In a pipetting robot, this piece joins two rail blocks, a drive belt and the plate sled. Datum: rail centre line at the height of the blocks' tops; x along the rail from the carrier's middle, y back, z up, in mm.

- Two guide blocks, 42.1 long, 32 wide, with M3 threads 4 deep on 25 (y) x 20 (x).
- The carrier runs 184 between buffers 275 apart, 8 in diameter, at y 0, z 5.
- The sled lies on top at z 10: M4 at x -5.5 and 22.5, y ±7; 4 mm dowels at x -20.5 and 37.5, y 0. It must stand square to the rail.
- Belt 6 wide at y -24.8, its back at z 0; a toothed jaw below clamps it with two M3 screws, 20 apart, at y -19.2 round x -7.5.
- A sensor flag flat on the front, from x -44.5 to -24.5: M3 at x -41 and -28, z 5.
- Loads: 60 N from the belt; a hand on the sled, 100 N at y -195.
- 400 a year.

The buffers set the length: 275 - 184 = 91 mm. That lets the two guide blocks sit 47.9 mm apart, centre to centre, near the ends.

The hand's 100 N, 179 mm ahead of the blocks' front edge, tries to lift the rear of the carrier off the blocks with 17.9 N m. Four rear M3 screws, 28.5 mm behind the blocks' front edge, take about 160 N each. At 10 mm thickness the 3.2 mm counterbores leave 6.8 mm under the heads, so M3 x 10 screws use 3.2 mm of the blocks' 4 mm threads.

To set the sled square, a shoulder 1.5 mm high runs along the rear underside. It is pushed against the blocks' ground sides while the screws are tightened. A lug 30 mm wide reaches forward to y -30 over the belt, and its flat underside is the anvil for the jaw.

So that the sensor flag lies flat, the round in the corner between front face and the lug's left side is only 1.5 mm, cut with a 3 mm mill. It starts at x -24, 0.5 mm clear of the flag's end at x -24.5. A round of 3.5 mm, as on the lug's right side, would start at x -26 and stand 0.34 mm proud under the flag's end.

It is milled from 6061, since shoulder, dowel holes and block seat must agree with each other.

The model, in FreeCAD:

```python
"""Sled carrier. Its shoulder is pushed against the guide blocks' ground sides as their screws are tightened"""

import math
import FreeCAD as App
import Part
from FreeCAD import Vector

UP = Vector(0, 0, 1)
FRONT = Vector(0, -1, 0)
PITCH = {2: 0.4, 2.5: 0.45, 3: 0.5, 4: 0.7, 5: 0.8}
CLEARANCE = {2: 2.4, 2.5: 2.9, 3: 3.4, 4: 4.5, 5: 5.5}
COUNTERBORE = {2: 4.3, 3: 6, 4: 7.6, 5: 9.5}
TIGHT = -0.02
SLED_TRAVEL = 184
BEAM_LEFT = 65
BEAM_L = 281
X_BLOCK = dict(w=32, length=42.1, across=25, along=20)  # MGN15C
BUFFER_H = 3
CARRIER_L, CARRIER_D, CARRIER_T = BEAM_L - 2 * BUFFER_H - SLED_TRAVEL, 33, 10
CARRIER_SHOULDER, CARRIER_SHOULDER_H = 1, 1.5
CARRIER_X = BEAM_LEFT + BEAM_L - BUFFER_H - CARRIER_L / 2
X_BLOCKS = [s * (CARRIER_L - X_BLOCK["length"] - 1) / 2 for s in (-1, 1)]
JAW_X = -7.5
JAW_L = 30
JAW_FRONT = -30
JAW_SCREW_Y = 10.8
FLAG_PITCH = 13
SLED_X = 201


def bore(kind, d, depth, out, points, through=True, sink=0):
    """The cutters of a group of holes. kind: "clear" or "tap" for a screw of size d, "ream" at diameter d. out: the way that their mouths face. sink: depth of a counterbore."""
    steps = [(CLEARANCE[d] if kind == "clear" else d, depth)]
    if sink:
        steps.append((COUNTERBORE[d], sink))
    if kind == "tap" and not through:
        steps.append((d - PITCH[d], depth + 3 * PITCH[d]))
    return [Part.makeCylinder(size / 2, deep, Vector(*p), out * -1) for p in points for size, deep in steps]


def grid(across, along, z=0, x=0, y=0):
    return [(x + i * along / 2, y + j * across / 2, z) for i in (-1, 1) for j in (-1, 1)]


FLAG_SCREWS = [(-41 + dx, -CARRIER_D / 2, CARRIER_T / 2) for dx in (0, FLAG_PITCH)]
CARRIER_SCREWS = [p for x in X_BLOCKS for p in grid(X_BLOCK["across"], X_BLOCK["along"], CARRIER_T, x)]
JAW_SCREWS = [(JAW_X + s * 10, JAW_FRONT + JAW_SCREW_Y, CARRIER_T) for s in (-1, 1)]
SLED_SCREWS = grid(14, 28, CARRIER_T, SLED_X - CARRIER_X + 105)
SLED_DOWELS = [(SLED_X - CARRIER_X + x, 0, CARRIER_T) for x in (76, 134)]
CARRIER_HOLES = (
    bore("clear", 3, CARRIER_T, UP, CARRIER_SCREWS, sink=3.2)
    + bore("clear", 3, CARRIER_T, UP, JAW_SCREWS, sink=3.5)
    + bore("tap", 4, CARRIER_T, UP, SLED_SCREWS)
    + bore("ream", 4 + TIGHT, 6, UP, SLED_DOWELS)
    + bore("tap", 3, 6, FRONT, FLAG_SCREWS, through=False)
)


def rounded(corners):
    """For each corner (point, radius) of a line: where its arc starts, its middle, and where it ends."""
    arcs = []
    for k, (point, r) in enumerate(corners):
        a, b = ((corners[j % len(corners)][0] - point).normalize() for j in (k - 1, k + 1))
        half = a.getAngle(b) / 2
        reach = r / math.tan(half)
        arcs.append((point + a * reach, point + (a + b).normalize() * (r / math.sin(half) - r), point + b * reach))
    return arcs


def shape(*corners):
    """A flat face through corners (x, y) or (x, y, radius)."""
    arcs = rounded([(Vector(c[0], c[1], 0), c[2] if len(c) > 2 else 0) for c in corners])
    edges = []
    for arc, following in zip(arcs, arcs[1:] + arcs[:1]):
        if (arc[0] - arc[2]).Length > 1e-6:
            edges.append(Part.Arc(*arc).toShape())
        edges.append(Part.LineSegment(arc[2], following[0]).toShape())
    return Part.Face(Part.Wire(edges))


SHOULDER_LEAD = 0.3  # chamfer of a shoulder that a guide block lies against

x, y, left, right = CARRIER_L / 2, CARRIER_D / 2, JAW_X - JAW_L / 2, JAW_X + JAW_L / 2
side = X_BLOCK["w"] / 2
back = side + CARRIER_SHOULDER

# The lug's left round is small, to stay clear of the flag
plate = shape(
    (-x, -y, 1), (left, -y, 1.5), (left, JAW_FRONT, 2), (right, JAW_FRONT, 2),
    (right, -y, 3.5), (x, -y, 1), (x, back), (-x, back),
).extrude(Vector(0, 0, CARRIER_T))

profile = [
    (side, 0),
    (side, SHOULDER_LEAD - CARRIER_SHOULDER_H),
    (side + SHOULDER_LEAD, -CARRIER_SHOULDER_H),
    (back, -CARRIER_SHOULDER_H),
    (back, 0),
    (side, 0),
]
shoulder = Part.Face(Part.makePolygon([Vector(-x, py, pz) for py, pz in profile])).extrude(Vector(CARRIER_L, 0, 0))

carrier = plate.fuse(shoulder).removeSplitter()
carrier = carrier.cut(CARRIER_HOLES).removeSplitter()

result = carrier
Part.show(result)
```
